Two shafts in a robot's wrist are each driven by a toothed belt, and one pulley design should serve both; that makes 1,600 a year.

Take the outer face of the forearm's prong as zero, outward plus. The shaft is 8 mm across and ends at 17.8 mm, with an M3 thread in its end and a 2 × 2 × 8 mm key from 8.8 to 16.8 mm that stands 0.8 mm proud. A ball bearing's inner ring ends at 8.5 mm; the pulley must press on this ring and not on the outer one, which is 19 mm across. A 12 mm end washer, 1.2 mm thick, holds the pulley on.

The belt has 3 mm HTD pitch, is 6 mm wide and runs from 12.5 to 18.5 mm. The ratios need 40 teeth. It is endless and is slid on from outside; the motor's pulley has two rims. Screw heads on a 48 mm circle reach 7 mm. A cover's roof begins at 24 mm. Speed is up to 8,100 rpm, torque 0.75 N m.

The belt must slide on from outside, so this pulley has a single rim, on the inner side. The motor's pulley has two and keeps the belt in place.

Forty grooves, 8 mm long, give the 6 mm belt 1 mm of margin on each side. The rim is 40.5 mm across and starts at 9.5 mm, 2.5 mm above the screw heads. An 11 mm nose, 1 mm long, reaches down to the bearing and touches only its inner ring.

The outer end is recessed, 13 mm wide and 1.5 mm deep. The washer seats on its floor at 18 mm, 0.2 mm beyond the shaft's end, so the screw clamps the pulley and not the shaft. The recess also keeps the screw's head 1.8 mm below the cover's roof.

At 0.75 N m the key presses with 0.75 / 0.004 = 188 N. Over 0.8 × 6 mm that is about 39 MPa, easy for 6061 aluminium. It is turned from bar, the grooves are milled, and the keyway is broached.

The part in CadQuery (millimetres):

```python
"""J5 input pulley."""

import math
import cadquery as cq

SNUG = 0.01
KEY = {8: (2, 0.8), 14: (5, 2), 19: (6, 2.5)}  # DIN 6885 by shaft: width, and how far the key stands proud
SHAFT_BEARING = dict(bore=8, od=19, wide=6)
HTD3 = dict(pitch=3, wide=6, line=0.38, back=0.85, groove=2, deep=1.3)
J5_BELT = dict(tooth=HTD3, driver=40, teeth=40, span=156)  # teeth on the motor and on the driven pulley
HUB_LONG = 7.5
PULLEY_RIM = 1
BELT_Z = HUB_LONG + PULLEY_RIM + 1  # from the nose of the motor's pulley, which stands CAP_THICK above the prong, to the belt
END_WASHER = (3.2, 12, 1.2)
CAP_THICK = 3
CAP_BOSS = (26, 8.5)
PULLEY_FLOOR = 18


def pitch_d(wheel):
    """Of a pulley, or of a belt's driven pulley."""
    return wheel["teeth"] * wheel["tooth"]["pitch"] / math.pi


def tip_d(wheel):
    return round(pitch_d(wheel) - 2 * wheel["tooth"]["line"], 2)


def rim_d(wheel):
    return round(pitch_d(wheel) + 2 * wheel["tooth"]["back"] + 0.6, 1)


def grooves(wheel, z, long):
    """The grooves of a toothed pulley."""
    groove, deep = wheel["tooth"]["groove"], wheel["tooth"]["deep"]
    return (
        cq.Workplane("XY", origin=(0, 0, z))
        .polarArray(tip_d(wheel) / 2 - deep + groove, 180 / wheel["teeth"], 360, wheel["teeth"])
        .slot2D(2 * groove, groove)
        .extrude(long)
    )


WRIST_TEETH_LONG = HTD3["wide"] + 2
WRIST_TEETH_Z = CAP_THICK + BELT_Z - 1
PULLEY_END, PULLEY_BORE = WRIST_TEETH_Z + WRIST_TEETH_LONG, SHAFT_BEARING["bore"] + SNUG


def keyway(bore, low, high):
    wide, proud = KEY[bore]
    return cq.Workplane("XY", origin=(0, 0, low)).box(
        bore / 2 + proud + 0.1, wide, high - low, centered=(False, True, False)
    )


hub = (
    cq.Workplane("XY", origin=(0, 0, CAP_BOSS[1]))
    .circle((SHAFT_BEARING["bore"] + 3) / 2)
    .extrude(WRIST_TEETH_Z - CAP_BOSS[1])
)
rim = (
    cq.Workplane("XY", origin=(0, 0, WRIST_TEETH_Z - 2))
    .circle(rim_d(J5_BELT) / 2)
    .extrude(2)
    .faces("<Z").edges().chamfer(0.3)
)
toothed = (
    cq.Workplane("XY", origin=(0, 0, WRIST_TEETH_Z))
    .circle(tip_d(J5_BELT) / 2)
    .extrude(WRIST_TEETH_LONG)
    .faces(">Z").edges().chamfer(0.3)
)
bore = (
    cq.Workplane("XY", origin=(0, 0, CAP_BOSS[1]))
    .circle(PULLEY_BORE / 2)
    .extrude(PULLEY_END - CAP_BOSS[1])
)
washer_seat = (
    cq.Workplane("XY", origin=(0, 0, PULLEY_FLOOR))
    .circle((END_WASHER[1] + 1) / 2)
    .extrude(PULLEY_END - PULLEY_FLOOR)
)

pulley = (
    hub.union(rim)
    .union(toothed)
    .cut(bore)
    .cut(washer_seat)
    .faces("<Z").edges(cq.selectors.RadiusNthSelector(0)).chamfer(0.3)
    .faces(">Z").edges(cq.selectors.RadiusNthSelector(0)).chamfer(0.3)
    .cut(grooves(J5_BELT, WRIST_TEETH_Z, WRIST_TEETH_LONG))
    .cut(keyway(SHAFT_BEARING["bore"], CAP_BOSS[1], PULLEY_END))
)

result = pulley
```
